A canister stands on a drop door under a drone. This piece is the door's upper face, 200 a year.

Datum: the bay's axis, with X toward the hinge.
- Below it runs a beam 12 mm wide along X, with M4 screws at X ±86 mm. Two spacers take M4 screws at Y ±86.
- The beam's leg rises to the hinge. At this piece's underside its face is at X 96.4, and the corner radius starts at X 95.2.
- The canister is 204 mm across. Its nose touches down on a flat 25 mm wide at the centre.
- A rubber ring, 106.5 mm bore and 131 mm outside, is bonded on top to centre the nose.
- The neighbouring door's axis is 256 mm away.

The load is 245 N, or 434 N in a hard climb. The door falls open at each drop, in rain and above fire, so keep it light.

The door should be light, yet the nose presses on a small spot. Phenolic laminate 4 mm thick is stiff enough over the beam, stands some heat and is routed from sheet; a laser would char its edges. A 3 mm cutter leaves 1.5 mm radii in the corners between the spokes, which are drawn sharp, and they do no harm there.

The load lands at the centre, directly over the beam, so I put a solid 72 mm hub there. Eight spokes, 16 mm wide, join it to a 25 mm rim that matches the canister's 204 mm diameter. The rim holds four 4.5 mm screw holes at 86 mm radius, each at the end of a spoke.

On the hinge side a full circle would reach X 102 and run into the beam's leg. The edge is cut flat at X 95, just short of the corner radius.

The price of the open shape is the bond under the rubber ring, which touches only the spokes: 8 × 16 × 12.25 = about 1,570 mm². It carries little besides centring, but its life is to be tested.

The part in CadQuery (millimetres):

```python
"""Door disc."""

import math
import cadquery as cq

CLEAR = {3: 3.4, 4: 4.5, 5: 5.5, 6: 6.6}
CANISTER_D = 204
DISC_T, DISC_FLAT, DISC_SCREW = 4, 95, 86


def polar(r, angle):
    return r * math.cos(math.radians(angle)), r * math.sin(math.radians(angle))


DISC_SCREWS = [polar(DISC_SCREW, a) for a in range(0, 360, 90)]

spokes = 8

disc = (
    cq.Workplane("XY")
    .circle(CANISTER_D / 2)
    .circle(DISC_SCREW - 9)
    .extrude(DISC_T)
)

if spokes:
    hub = cq.Workplane("XY").circle(36).extrude(DISC_T)
    spoke = cq.Workplane("XY").box(DISC_SCREW, 16, DISC_T, centered=(False, True, False))
    for i in range(spokes):
        hub = hub.union(spoke.rotate((0, 0, 0), (0, 0, 1), i * 360 / spokes))
    disc = disc.union(hub)

flat = (
    cq.Workplane("XY")
    .box(20, CANISTER_D, DISC_T, centered=(False, True, False))
    .translate((DISC_FLAT, 0, 0))
)
screws = cq.Workplane("XY").pushPoints(DISC_SCREWS).circle(CLEAR[4] / 2).extrude(DISC_T)

result = disc.cut(flat).cut(screws)
```
